Background: a robotic handpiece slides a spinning bur in and out of a fixed tubular guard, which the surgeon rests on bone. Design the guard. All distances run forward from the shoulder that its rear end meets.

1. It plugs into a 10.05 mm bore, 12 mm deep, and is held by three 1.5 mm balls at 9.2 mm. These reach in to a 9.4 mm circle.
2. It passes over a fixed tube, 8.17 mm across, that ends at 42 mm. A 7 mm wiper stands 1 mm beyond.
3. A 5.95 mm drill attachment slides inside, up to 91 mm.
4. The 6 mm ball bur's centre travels from 92 to 104 mm. Its tip must withdraw at least 1 mm behind the mouth and come out at least 8 mm. Side loads of 17 N bend it.
5. The mouth takes 50 N sideways.
6. Chips must find a way out. Steam sterilised, in contact with the patient; 400 a year.

The mouth stands at 97 mm, so the tip withdraws 2 mm behind it and comes out 10 mm.

Wounds and saline call for 316. The long, round shape is turned and bored from both ends. The rear bore is 8.2 mm for 43.5 mm, a close fit over the tube, which stiffens the guard. Ahead it is 6.6 mm round the attachment. The first 7 mm open to 7.8 mm and leave the withdrawn ball 0.9 mm a side, so that a bent bur stays clear.

Outside, the neck is slimmed to 8.7 mm to show more of the bone. Under 50 N it sees 54 MPa at its rear end. The mouth flares back to 10 mm with chamfered edges.

The balls sit in a groove with a 9.3 mm floor. That is the weakest section: 135 MPa if the guard carried the load alone, against a yield of about 205. Three milled slots, 1.5 by 4.5 mm, let chips out behind the mouth.

The part in CadQuery (millimetres):

```python
"""Guard.

Its z runs rearward, from the mouth at 0 to the brief's shoulder at 97.
MOUTH_X, BALL_X and GUARD_END are places along the handpiece, also rearward, where that shoulder lies at -3.
"""

import cadquery as cq

PLAY = 0.03
LEAD_IN = 0.3
MOUTH_X, GUARD_END = -100, -3
GUARD_D, GUARD_NECK_D, GUARD_BORE, GUARD_SEAT = 10, 8.7, 6.6, 8.2
FLARE_LENGTH, FLARE_TAPER, GUARD_STEP, GUARD_SEAT_DEPTH = 6.5, 3.5, 50, 43.5
MOUTH_BORE, MOUTH_DEPTH, MOUTH_CHAMFER = 7.8, 7, 0.6  # the bur stays clear of the mouth up to 23 N of side load; the drill stalls at 17 N
VENT_D, VENT_Z, VENT_LENGTH, VENT_ANGLES = 1.5, 13, 4.5, (90, 210, 330)
BALL_X = -12.2
GROOVE_D = 9.3
GROOVE_FLOOR = 0.7


def from_front(front, *corners):
    """A profile whose corners are given along the handpiece, measured from the piece's own front end."""
    return [(d, x - front, *rest) for d, x, *rest in corners]


GUARD = from_front(
    MOUTH_X, (GUARD_D, MOUTH_X, MOUTH_CHAMFER), (GUARD_D, MOUTH_X + FLARE_LENGTH), (GUARD_NECK_D, MOUTH_X + FLARE_LENGTH + FLARE_TAPER),
    (GUARD_NECK_D, MOUTH_X + GUARD_STEP), (GUARD_D - PLAY, MOUTH_X + GUARD_STEP + 1.3), (GUARD_D - PLAY, GUARD_END, 0.4),
    (GUARD_SEAT, GUARD_END, LEAD_IN), (GUARD_SEAT, GUARD_END - GUARD_SEAT_DEPTH), (GUARD_BORE, GUARD_END - GUARD_SEAT_DEPTH - 0.8),
    (GUARD_BORE, MOUTH_X + MOUTH_DEPTH + 0.4), (MOUTH_BORE, MOUTH_X + MOUTH_DEPTH), (MOUTH_BORE, MOUTH_X, 0.2))
GROOVE_TOP = GROOVE_FLOOR + GUARD_D - GROOVE_D
GUARD_GROOVE = from_front(MOUTH_X, (GUARD_D, BALL_X - GROOVE_TOP / 2), (GROOVE_D, BALL_X - GROOVE_FLOOR / 2),
                          (GROOVE_D, BALL_X + GROOVE_FLOOR / 2), (GUARD_D, BALL_X + GROOVE_TOP / 2))


def chamfered(profile):
    """The profile as (radius, z) corners, with its chamfers drawn out."""
    corners = [cq.Vector(d / 2, z) for d, z, *_ in profile]
    points = []
    for k, corner in enumerate(corners):
        neighbours = (corners[k - 1], corners[(k + 1) % len(corners)])
        points += [corner + (other - corner).normalized() * profile[k][2] for other in neighbours] if len(profile[k]) > 2 else [corner]
    return [(p.x, p.y) for p in points]


def revolved(profile):
    return cq.Workplane("XZ").polyline(chamfered(profile)).close().revolve(360, (0, 0), (0, 1))


guard = revolved(GUARD).cut(revolved(GUARD_GROOVE))

# vents for the chips
vent = (
    cq.Workplane("YZ", origin=(GUARD_BORE / 2 - 1, 0, VENT_Z))
    .slot2D(VENT_LENGTH, VENT_D, 90)
    .extrude(GUARD_D)
)
for angle in VENT_ANGLES:
    guard = guard.cut(vent.rotate((0, 0, 0), (0, 0, 1), angle))

result = guard
```
